- Carries the left drive wheel, its motor and its gears on a floor robot of 3.5 kg, and swings 30° about the motor's axis.
- Datum: motor axis at the motor's front face; x rearward, y up, z outboard. Sizes in mm.
- Motor: 24.4 across, 30.8 long toward −z; front boss 6.4, two M2 threads 17 apart.
- Frame bearing round the motor: bore 28.3, z −23 to −20.7.
- Two gears on fixed 2 mm pins at (17.0, 4.9) and (34.7, 3.6), a third on the axle; tip radius 14.5. A cover closes the train at z 14.2 and carries the outer bearing journal.
- Axle: 4 mm, at (50.9, −3.5), in a bush 8 across and 8 long. Wheel centre at z −10; its hub leaves a 13 mm bore round the axle, free down to z −8.
- Spring: pulls rearward with 14 N at (−9.0, 35.9), z 6.8.
- Frame stops: one meets the case's top at (34.7, 20.3) at ride height; the other meets the horn's rear edge 24.2 above the motor axis, after the 30° drop. Just above it the same edge works the drop switch.
- Tyre load 14 N, 34 N on one wheel; 0.3 N m.
- Hair and grit. 50,000 a year.

One piece has to hold motor, pins and bush, because their spacing sets the gear mesh. I mould it in PC-ABS, which takes knocks better than plain ABS, and part the mould at the motor's face so that both sides draw freely.

The motor sits in a sleeve whose end, 28 mm across, is also the inner bearing journal, so the swing axis needs no separate shaft. The gear room has a 15 mm radius at its mouth and still clears the gear tips by 0.3 mm at its floor.

The bush sits in a 12 mm boss that reaches into the wheel hub's bore to z −7.4. Hair must turn back on itself to reach the axle.

The spring's horn is 9 × 3 mm. At its root the moment is 14 N × 24 mm = 336 N mm, over a section modulus of 40 mm³: 8 MPa, plus some 3 MPa of twist, as the spring pulls beside the horn. That is low enough for a load that never rests, but sharp corners at the root would raise the bending about threefold, to some 25 MPa, under which PC-ABS can crack in time. Both edges of the root therefore have a 2 mm radius, which keeps the peak down to about 12 MPa.

Three bosses take the cover's screws. The head of the upper motor screw, 4 mm across, would reach 0.5 mm into the 0.8 mm blend at the gear room's floor and could not sit flat. The blend is therefore cut away there to a flat 4.5 mm across at z 1.8, which leaves the wall whole.

The model, in build123d:

```python
"""Left arm case. The motor sits in the sleeve, which is also the inner trunnion."""

import math
from build123d import *

SIDES = (1, -1)  # left, right
DRAFT = 1
FINE_DRAFT = 0.5
CASE_DRAFT = 0.75
WALL = 3
SMALL_BLEND = 0.8
SMALL_PILOT = 1.7
SMALL_BOSS = 5.2
PIN_TIGHT = 1.982
R_BODY = 175
MODULE = 0.6
PINION_TEETH, WHEEL_TEETH = 12, 47
CENTRES = MODULE * (PINION_TEETH + WHEEL_TEETH) / 2
CASE_FLOOR, CASE_WALL, CASE_DEEP, CASE_R = 1.8, 1.6, 14.2, 16.6
AT_FIRST = 2.8
AT_SECOND = 6.4
MOTOR_D = 24.4
MOTOR_BOSS = 6.4
MOTOR_SCREWS = 17
TYRE_D = 63
PIVOT_Z = 35
ARM_X = 126
ARM_L = 51
ARM_TILT = math.degrees(math.asin((TYRE_D / 2 - PIVOT_Z) / ARM_L))
ARM_ARCH = math.degrees(math.acos((ARM_L - CENTRES) / 2 / CENTRES))
ARM_END_R = 12.3
SLEEVE_R = 14
SLEEVE_L = 24
ARM_RIB_D, ARM_RIB_TURN = 4.5, -75  # skid across the arm, under the axle
HORN_R, HORN_LEAN, HORN_W, HORN_T, HOOK_D = 37, 14, 9, 3, 4.4
HORN_BLEND = 2  # at the horn's root, which the spring never stops bending
BUSH_D = 8
BUSH_BORE = 4
LONG_BUSH = 8
WELL_X0 = 103
SPRING_X = 132.8


def lean(height, draft=DRAFT):
    return abs(height) * math.tan(math.radians(draft))


def polar(radius, angle, centre=(0, 0)):
    return centre[0] + radius * math.cos(math.radians(angle)), centre[1] + radius * math.sin(math.radians(angle))


def outline(corners, radius=0):
    with BuildSketch() as sketch:
        Polygon(*corners, align=None)
        if radius:
            fillet(sketch.vertices(), radius)
    return sketch.face()


def rect(x0, x1, y0, y1, radius=0):
    x0, x1 = sorted((x0, x1))
    return outline([(x0, y0), (x1, y0), (x1, y1), (x0, y1)], radius)


def belt(circles, grow=0):
    """The outline of a band drawn round circles (x, y, r), listed counter-clockwise."""
    circles = [((x, y), r + grow) for x, y, r in circles]
    pairs = list(zip(circles, circles[1:] + circles[:1]))
    ways = [math.degrees(math.atan2(b[1] - a[1], b[0] - a[0]) - math.acos((ra - rb) / math.dist(a, b))) for (a, ra), (b, rb) in pairs]
    with BuildSketch() as sketch:
        with BuildLine():
            for ((a, ra), (b, rb)), way, onward in zip(pairs, ways, ways[1:] + ways[:1]):
                Line(polar(ra, way, a), polar(rb, way, b))
                CenterArc(b, rb, way, (onward - way) % 360)
        make_face()
    return sketch.face()


def prism(face, z0, z1, draft=0):
    """The face drawn from z0 to z1; with draft it narrows toward z1, with negative draft it widens."""
    solid = Solid.extrude(Pos(0, 0, z0) * face, (0, 0, z1 - z0))
    if not draft:
        return solid
    walls = [f for f in solid.faces() if abs(f.normal_at().Z) < 0.5]
    return solid.draft(walls, Plane((0, 0, z0), z_dir=(0, 0, z1 - z0)), draft)


def block(x0, x1, y0, y1, z0, z1, draft=0):
    return prism(rect(x0, x1, y0, y1), z0, z1, draft)


def peg(d, z0, z1, at=(0, 0), draft=0):
    """A boss or a hole, d across at z0; with draft it narrows toward z1."""
    base = Plane((*at, z0), x_dir=(1, 0, 0), z_dir=(0, 0, z1 - z0))
    return Solid.make_cone(d / 2, d / 2 - lean(z1 - z0, draft), abs(z1 - z0), base) if draft else Solid.make_cylinder(d / 2, abs(z1 - z0), base)


def boss(d, tip, root, at):
    """A drafted boss that is d across at its tip."""
    return peg(d + 2 * lean(tip - root, FINE_DRAFT), root, tip, at, FINE_DRAFT)


def pilot(d, mouth, floor, at=(0, 0)):
    """A drafted hole that is d across where the screw grips."""
    return peg(d + 0.06, mouth, floor, at, FINE_DRAFT)


def seat(d, mouth, floor, at=(0, 0)):
    """The bore of a press fit: straight at its floor, with a drafted lead-in."""
    straight = floor + math.copysign(2.6, mouth - floor)
    return peg(d, straight, floor, at) + peg(d + 0.02 + 2 * lean(mouth - straight, CASE_DRAFT), mouth, straight, at, CASE_DRAFT)


def rounded_end(solid, radius, end=-1):
    """The solid with the edges of its top rounded, or with end 0 those of its bottom."""
    return solid.fillet(radius, solid.faces().sort_by(Axis.Z)[end].edges())


def corner_edges(solid, inside=True, longer=0):
    """The edges in which the solid's faces meet at an inside corner, or else at an outside one."""
    meeting, found = {}, ShapeList()
    for face in solid.faces():
        for edge in face.edges().filter_by(lambda edge: edge.length > longer):
            meeting.setdefault(edge, []).append(face)
    for edge, faces in meeting.items():
        at = edge.position_at(0.5)
        a, b = faces[0].normal_at(at), faces[-1].normal_at(at)
        if a.get_angle(b) > 30 and solid.is_inside(at + (a - b) * 0.02) == inside:
            found.append(edge)
    return found


def rooted(solid, floor, way=1):
    """Ribs or a boss, with a blend round the root where they rise from the floor (or, with way -1, hang from it)."""
    slab = block(-R_BODY, R_BODY, -R_BODY, R_BODY, floor, floor - way * 2 * WALL)
    joined = (slab + solid).solid()
    return joined.fillet(SMALL_BLEND, corner_edges(joined).filter_by_position(Axis.Z, floor - 0.01, floor + 0.01)) - slab


def bearing_of(a, b):
    return math.degrees(math.atan2(b[1] - a[1], b[0] - a[0]))


ARM_AXES = [(0, 0), polar(CENTRES, ARM_TILT + ARM_ARCH), polar(CENTRES, ARM_TILT, polar(CENTRES, ARM_TILT + ARM_ARCH)), polar(ARM_L, ARM_TILT)]
ARM_RIB = polar(CASE_R - 0.5, ARM_RIB_TURN, ARM_AXES[3])
ARM_SCREWS = [(-8.4, -2.5), (25, -12.8), (49.3, 15)]
HORN_TIP = polar(HORN_R, 90 + HORN_LEAN)


def motor_holes(at, toward, boss_d, screws, screw_hole):
    return [peg(boss_d + 0.1, -1, CASE_FLOOR, at), *[peg(screw_hole, -1, CASE_FLOOR, polar(side * screws / 2, toward + 90, at)) for side in SIDES]]


def arm_outline(grow=0):
    pivot, first, second, axle = ARM_AXES
    return belt([(*pivot, ARM_END_R), (*axle, CASE_R), (*ARM_SCREWS[2], SMALL_BOSS / 2 + 0.2), (*second, CASE_R), (*first, CASE_R)], grow)


def horn(root, top):
    """The spring's horn, from z = 0 to its top, with a radius where its two edges leave the root's outline."""
    with BuildSketch() as plan:
        add(root)
        add(belt([(*ARM_AXES[0], HORN_W / 2), (*HORN_TIP, HORN_W / 2)]))
        fillet(plan.vertices().sort_by_distance(polar(SLEEVE_R, 90 + HORN_LEAN))[:2], HORN_BLEND)
    return prism(plan.face(), 0, top)


pivot, first, second, axle = ARM_AXES
shoulder, nose = WELL_X0 + 2.6 - ARM_X, CASE_FLOOR - LONG_BUSH
with BuildPart() as case:
    add([prism(arm_outline(), 0, CASE_DEEP, CASE_DRAFT), peg(2 * SLEEVE_R + 2.4, 0, CASE_FLOOR), peg(ARM_RIB_D, 0, CASE_DEEP, ARM_RIB, CASE_DRAFT)])
    add(horn(arm_outline(-0.05), HORN_T))  # horn for the spring, blended into the gear room's wall
    add(horn(Face(Wire.make_circle(SLEEVE_R + 1.15)), CASE_FLOOR))  # and, lower down, into the sleeve's collar
    add(boss(HOOK_D, SPRING_X - ARM_X + 2, HORN_T, HORN_TIP))
    add(rounded_end(prism(arm_outline(-CASE_WALL), CASE_DEEP, CASE_FLOOR, CASE_DRAFT), SMALL_BLEND, 0), mode=Mode.SUBTRACT)
    add([boss(SMALL_BOSS - 0.2, CASE_DEEP, 1, at) for at in ARM_SCREWS] + [peg(5, 1, AT_FIRST - 0.2, first), rooted(boss(5, AT_SECOND - 0.2, 1, second), CASE_FLOOR)])
    sleeve = peg(2 * SLEEVE_R + 2.4, 0, shoulder, draft=DRAFT)
    add([sleeve, rooted(sleeve, 0, -1) & prism(arm_outline(), 0, -2, DRAFT), peg(2 * SLEEVE_R, shoulder, -SLEEVE_L, draft=CASE_DRAFT), rooted(boss(BUSH_D + 4, nose - 1.2, 0, axle), 0, -1)])
    holes = [rounded_end(peg(MOTOR_D + 0.8, -SLEEVE_L, 0, draft=CASE_DRAFT), SMALL_BLEND), *motor_holes(pivot, bearing_of(pivot, first), MOTOR_BOSS, MOTOR_SCREWS, 2.3)]
    holes += [peg(4.5, CASE_FLOOR, CASE_FLOOR + 1, polar(MOTOR_SCREWS / 2, bearing_of(pivot, first) + 90))]  # flat in the blend for the upper motor screw's head
    holes += [seat(BUSH_D - 0.06, CASE_FLOOR, nose, axle), peg(BUSH_BORE + 0.8, -20, 0, axle)]
    holes += [peg(PIN_TIGHT, 1, CASE_DEEP, at) for at in (first, second)] + [pilot(SMALL_PILOT, CASE_DEEP, CASE_FLOOR + 1, at) for at in ARM_SCREWS]
    add([*holes, pilot(SMALL_PILOT, SPRING_X - ARM_X + 2, 1.2, HORN_TIP)], mode=Mode.SUBTRACT)

result = case.part
```
